We need the body that joins a drone's motor to its arm and shelters the speed controller. Datum: where the motor's upright axis meets the arm's level axis, y towards the aircraft.

- Arm: carbon tube, 29.9 to 30.1 mm, not drilled.
- Motor: sole at z 8.6, 20 mm bore, M3 threads on a 30 mm circle (on the axes), 2.5 mm dowel 2 mm proud at (0, 20). Three pins need 5.5 mm sealing holes, 2 mm long, at radius 24.6 and 236.25, 270 and 303.75°.
- Board: 62 mm round with an 8.6 mm notch round each cover screw's axis, upper face at z -0.5, M2 screws at (±18.5, ±14.5).
- Cover: 67.6 mm across, flush at z -8.6, gasket ledge at z -4.2, M3 screws at radius 30 on the diagonals.
- Leads: 22 x 6 mm window centred at z 2.3, outer face at y 36.5. Inside, their grommet has a block with two pins that the board is pushed onto; it needs a face to bear on at z 5.4, 14.4 mm wide about x -4.6, from y 23 to the wall.

Loads: 64 N up, 4 N m tilting, 1.81 N m about the motor's axis. Rain. 5,000 a year.

Drum, socket, bosses and posts in one piece at 5,000 a year point to a die casting, in A380. The outside has 1 degree of draft and the room 2. Pilot, bores, ledge and threads are machined, and the slit is cut last so that the socket stays round until then.

The tube goes 34.5 mm into a 30.15 mm bore. A 2.4 mm slit, ending in a 4 mm hole, lets one M4 screw across two lugs close the bore by the 0.25 mm that the smallest tube needs. The socket's wall is 1.4 mm, thin enough to bend round the tube.

The roof is 2 mm, the length the pins' seals want, with 1.2 mm bosses under the motor screws. The dowel's hole is blind, so it lets no water in, and each screw hole has a pocket for an O-ring. Four posts carry the board, each tied by a rib to a cover boss. The rim round the cover is the weak spot, about 0.85 mm thick.

The part in build123d (millimetres):

```python
"""Housing."""

import functools
import math
from build123d import *

UP = (Align.CENTER, Align.CENTER, Align.MIN)
DOWN = (Align.CENTER, Align.CENTER, Align.MAX)
LEAD_IN = 0.3
M3_CLEAR = 3.4
M4_CLEAR = 4.5
DRUM_R, DRUM_HALF, DRAFT = 35, 8.6, 1
ROOM_R, ROOF, CORE_DRAFT = 32.2, 2, 2
RECESS_R, RECESS_DEEP = 34, 4.4
TUBE_D = 30
SOCKET_R, SOCKET_BORE, SOCKET_MOUTH, MOUTH_ROUND = 16.5, TUBE_D + 0.15, 82.5, 0.5
SOCKET_FLOOR, THROAT = 48, 27.5
NECK_BLEND, NECK_DIP, NECK_SLOPE, NECK_END = 12, 6, 52, 47.5
BELT_HALF, BELT_PROUD, BELT_FROM, BELT_TO, BELT_RAMP = 3, 0.7, 4.5, 56, 2.5
LUG_DROP, LUG_HALF, LUG_NOSE, LUG_ROOT = 26, 8.6, 5.5, 63.8
LUG_LEAN, LUG_SLOPE, LUG_BACK = 19, 25, 3
CLAMP_Y, CLAMP_Z, CLAMP_SEAT, CLAMP_SPOT = 76, LUG_NOSE - LUG_DROP, -6.5, 8.2
SLIT, SLIT_END, SLIT_HOLE = 2.4, 51.5, 4
RIVET_Y, RIVET_D = 62.5, 4.1  # for a 4 mm blind rivet, ISO 15977; left empty here, since the arm is not drilled
COVER_SCREW_R, BOSS_R, BOSS_DRILLED = 30, 3.7, 8.5
PILOT_D, PILOT_BORE, PILOT_HIGH, PILOT_PLAY = 20, 16, 1.2, 0.02
MOTOR_SCREW_R, ROOF_BOSS_D, ROOF_BOSS = 15, 7, 1.2
SEAL_POCKET = 5.6
SEAL_DEEP = 0.8
DOWEL_D = 2.5
DOWEL_PROUD = 2
DOWEL_AT = (0, 20)
DOWEL_SLIP, DOWEL_SUNK = DOWEL_D + 0.2, DOWEL_PROUD + 0.2  # blind, so that the roof stays tight
BOARD_LEVEL, POST_D, POST_RIB, POST_DRILLED, POST_GRID = 6.5, 4.6, 3, 5.2, (37, 29)
WINDOW, WINDOW_Y, HARNESS_Z = (22, 6), 36.5, 2.3
PHASE_R, PHASE_HOLE = 24.6, 5.5
SPOKE_STEP = 22.5
PHASE_ANGLES = [270 + k * 1.5 * SPOKE_STEP for k in (-1, 0, 1)]  # the motor's three pins
BOARD_T = 1.6
PLUS_X = -8
MINUS_X = -1.2
PIN_HEAD = 4.8
BLOCK_WALL = 1.4
BLOCK_X, BLOCK_W = (PLUS_X + MINUS_X) / 2, MINUS_X - PLUS_X + PIN_HEAD + 2 * BLOCK_WALL


def polar(r, angle):
    return r * math.cos(math.radians(angle)), r * math.sin(math.radians(angle))


def lean(height, angle):
    return height * math.tan(math.radians(angle))


def bolt_circle(r, start=0):
    return [polar(r, start + 90 * k) for k in range(4)]


COVER_SCREWS, MOTOR_SCREWS = bolt_circle(COVER_SCREW_R, 45), bolt_circle(MOTOR_SCREW_R)
POSTS = [(i * POST_GRID[0] / 2, j * POST_GRID[1] / 2) for i, j in ((1, 1), (-1, 1), (-1, -1), (1, -1))]
PHASES = [polar(PHASE_R, a) for a in PHASE_ANGLES]


def across_arm(y, z=0):
    """The plane square to the arm at y, facing the socket's mouth."""
    return Plane((0, y, z), x_dir=(1, 0, 0), z_dir=(0, 1, 0))


def turned(*points):
    """The solid of revolution of an outline of (radius, height)."""
    with BuildPart() as solid:
        with BuildSketch(Plane.XZ):
            Polygon(*points, align=None)
        revolve(axis=Axis.Z)
    return solid.part


@functools.cache
def housing_skin():
    """The outside of the casting, parted at z = 0."""
    with BuildPart() as skin:
        Cone(DRUM_R + lean(40, DRAFT), DRUM_R - lean(40, DRAFT), 80, rotation=(0, 0, -90))
        with BuildSketch(Plane((0, 0, 0), x_dir=(0, 0, -1), z_dir=(0, 1, 0))):
            Circle(SOCKET_R)
        extrude(amount=SOCKET_MOUTH)
        fillet([e for e in skin.edges() if e.geom_type == GeomType.BSPLINE], NECK_BLEND)
        # The drum's flat face sweeps up into the socket
        with BuildSketch(Plane.YZ):
            with BuildLine():
                dip = JernArc((DRUM_R + 0.2, DRUM_HALF), (1, 0), NECK_DIP, NECK_SLOPE)
                rise = TangentArc(dip @ 1, (NECK_END, SOCKET_R + 0.3), tangent=dip % 1)
                Polyline(rise @ 1, (100, SOCKET_R + 0.3), (100, 50), (-50, 50), (-50, DRUM_HALF), dip @ 0)
            make_face()
        extrude(amount=50, both=True, mode=Mode.SUBTRACT)
        split(bisect_by=Plane.XY)
        # Belt rib along both flanks
        out, blend = DRUM_R + BELT_PROUD, NECK_BLEND - BELT_PROUD
        meet = math.degrees(math.acos((SOCKET_R + NECK_BLEND) / (DRUM_R + NECK_BLEND)))
        start, full = (math.degrees(math.asin(y / DRUM_R)) for y in (BELT_FROM - BELT_RAMP / 2, BELT_FROM + BELT_RAMP))
        with BuildSketch():
            with BuildLine():
                round_drum = CenterArc((0, 0), out, full, meet - full)
                hollow = JernArc(round_drum @ 1, round_drum % 1, blend, -meet)
                Polyline(hollow @ 1, (SOCKET_R + BELT_PROUD, BELT_TO - BELT_RAMP), (SOCKET_R - BELT_PROUD, BELT_TO + BELT_RAMP),
                         (10, BELT_TO + BELT_RAMP), (10, 0), polar(DRUM_R - BELT_PROUD / 2, start), round_drum @ 0)
            make_face()
        belt = extrude(amount=BELT_HALF, dir=(0, 0, 1), taper=CORE_DRAFT)
        mirror(belt, about=Plane.YZ)
        mirror(about=Plane.XY)
        fillet(skin.edges().group_by(Axis.Y)[-1], MOUTH_ROUND)
        add(lug())
        with BuildSketch(Plane.XY.offset(DRUM_HALF)):
            Circle(PILOT_D / 2 - PILOT_PLAY)
            Circle(PILOT_BORE / 2, mode=Mode.SUBTRACT)
        extrude(amount=PILOT_HIGH)
    return skin.part


def lug():
    """Both clamp lugs, before the slit parts them."""
    top = -SOCKET_R * math.sin(math.radians(LUG_LEAN))
    wide, narrow = LUG_HALF + lean(LUG_DROP + top, LUG_LEAN) - 0.2, LUG_HALF - lean(1, LUG_LEAN)
    with BuildPart() as block:
        with BuildSketch(Plane.YZ):
            with BuildLine():
                nose = CenterArc((CLAMP_Y, CLAMP_Z), LUG_NOSE, 180 + LUG_SLOPE, 180 - LUG_SLOPE - LUG_BACK)
                Polyline(nose @ 1, (SOCKET_MOUTH - 0.2, top), (LUG_ROOT, top), nose @ 0)
            make_face()
        extrude(amount=SOCKET_R, both=True)
        with BuildSketch(Plane.XZ):
            Polygon((-wide, top), (-narrow, -LUG_DROP - 1), (narrow, -LUG_DROP - 1), (wide, top), align=None)
        extrude(amount=-SOCKET_MOUTH, mode=Mode.INTERSECT)
    return block.part


@functools.cache
def drum_room(stock=0):
    """The room for the controller, open below; stock stays on the faces that are machined."""
    ledge, ceiling = RECESS_DEEP - DRUM_HALF - stock, DRUM_HALF - ROOF
    with BuildPart() as room:
        low = RECESS_DEEP - DRUM_HALF - 1
        taper = lean(ceiling - low, CORE_DRAFT)
        with Locations((0, 0, low)):
            Cone(ROOM_R, ROOM_R - taper, ceiling - low, align=UP)
            with PolarLocations(COVER_SCREW_R, 4, 45):
                Cone(BOSS_R, BOSS_R + taper, ceiling - low, align=UP, mode=Mode.SUBTRACT)
        fillet([e for e in room.edges() if e.geom_type not in (GeomType.CIRCLE, GeomType.LINE)], 1.2)
        fillet(room.edges().group_by(Axis.Z)[-1], 0.6)
        add(turned((0, -DRUM_HALF), (RECESS_R - 1.2 * stock, -DRUM_HALF), (RECESS_R - 2 * stock, ledge), (0, ledge)))
        with BuildSketch(Plane.XY.offset(ceiling)):
            with Locations(*MOTOR_SCREWS, DOWEL_AT):
                Circle(ROOF_BOSS_D / 2)
            # A pad behind the harness takes the push on its pins
            with Locations((BLOCK_X, DOWEL_AT[1] + ROOF_BOSS_D / 4)):
                RectangleRounded(BLOCK_W, ROOM_R / 2, 1, align=(Align.CENTER, Align.MIN))
        extrude(amount=-ROOF_BOSS, mode=Mode.SUBTRACT)
        # The board hangs on four posts, each tied by a rib to the nearest boss
        post_end = BOARD_LEVEL + BOARD_T - DRUM_HALF
        root = POST_D / 2 + lean(ceiling - post_end, CORE_DRAFT)
        for post, boss in zip(POSTS, COVER_SCREWS):
            with Locations((*post, ceiling)):
                Cone(POST_D / 2, root, ceiling - post_end + stock, align=DOWN, mode=Mode.SUBTRACT)
            with BuildSketch(Plane.XY.offset(ceiling)):
                SlotCenterPoint((Vector(post) + Vector(boss)) / 2, boss, POST_RIB)
            extrude(amount=post_end + 1 - ceiling, taper=CORE_DRAFT, mode=Mode.SUBTRACT)
    return room.part


@functools.cache
def socket_room(stock=0):
    """The tube's bore, the throat behind it and the window for the harness."""
    with BuildPart() as room:
        with BuildSketch(across_arm(SOCKET_FLOOR)):
            Circle(SOCKET_BORE / 2 - 3.5 * stock)
        extrude(amount=SOCKET_MOUTH - SOCKET_FLOOR, taper=-1.3 if stock else 0)
        with BuildSketch(across_arm(WINDOW_Y)):
            RectangleRounded(WINDOW[0] + 4.8, 2 * (DRUM_HALF - 2), 6)
        with BuildSketch(across_arm(SOCKET_FLOOR)):
            RectangleRounded(THROAT, THROAT, THROAT / 2 - 0.2)
        loft()
        with BuildSketch(across_arm(WINDOW_Y, HARNESS_Z)):
            SlotOverall(*WINDOW)
        extrude(amount=-8, taper=DRAFT)
    return room.part


with BuildPart() as housing:
    add(housing_skin())
    add(drum_room(), mode=Mode.SUBTRACT)
    add(socket_room(), mode=Mode.SUBTRACT)
    # Lead-ins for the tube and the motor
    with Locations(across_arm(SOCKET_MOUTH)):
        Cone(SOCKET_BORE / 2, SOCKET_BORE / 2 + LEAD_IN, LEAD_IN, align=DOWN, mode=Mode.SUBTRACT)
    pilot = housing.edges().filter_by(GeomType.CIRCLE).filter_by_position(Axis.Z, DRUM_HALF + PILOT_HIGH - 0.01, DRUM_HALF + PILOT_HIGH + 0.01)
    chamfer(pilot.sort_by(SortBy.RADIUS)[-1], LEAD_IN)
    # Motor screws and phase pins through the roof; the dowel's hole is blind
    with Locations(*MOTOR_SCREWS):
        Cylinder(M3_CLEAR / 2, DRUM_HALF, align=UP, mode=Mode.SUBTRACT)
    with Locations(*[(x, y, DRUM_HALF) for x, y in MOTOR_SCREWS]):
        Hole(SEAL_POCKET / 2, SEAL_DEEP)
    with Locations(*[(x, y, DRUM_HALF) for x, y in PHASES]):
        CounterSinkHole(PHASE_HOLE / 2, PHASE_HOLE / 2 + LEAD_IN, ROOF, counter_sink_angle=90)
    with Locations((*DOWEL_AT, DRUM_HALF)):
        Hole(DOWEL_SLIP / 2, DOWEL_SUNK)
    with Locations(*[(x, y, BOARD_LEVEL + BOARD_T - DRUM_HALF) for x, y in POSTS]):
        Cylinder(1, POST_DRILLED, align=UP, mode=Mode.SUBTRACT)
    with Locations(*[(x, y, RECESS_DEEP - DRUM_HALF) for x, y in COVER_SCREWS]):
        Cylinder(1.5, BOSS_DRILLED, align=UP, mode=Mode.SUBTRACT)
    # Clamp screw and rivet holes
    with BuildSketch(Plane.YZ):
        with Locations((CLAMP_Y, CLAMP_Z)):
            Circle(2)
        with Locations((RIVET_Y, 0)):
            Circle(RIVET_D / 2)
    extrude(amount=DRUM_R, both=True, mode=Mode.SUBTRACT)
    for x, d in ((0, M4_CLEAR), (CLAMP_SEAT, CLAMP_SPOT)):
        with Locations(Plane((x, CLAMP_Y, CLAMP_Z), z_dir=(-1, 0, 0))):
            Cylinder(d / 2, SOCKET_R, align=UP, mode=Mode.SUBTRACT)
    # Slit, ending in a round hole
    with BuildSketch(Plane.XY.offset(-DRUM_HALF)):
        with Locations((0, SLIT_END)):
            Circle(SLIT_HOLE / 2)
            Rectangle(SLIT, SOCKET_MOUTH, align=(Align.CENTER, Align.MIN))
    extrude(amount=-LUG_DROP, mode=Mode.SUBTRACT)

result = housing.part
```
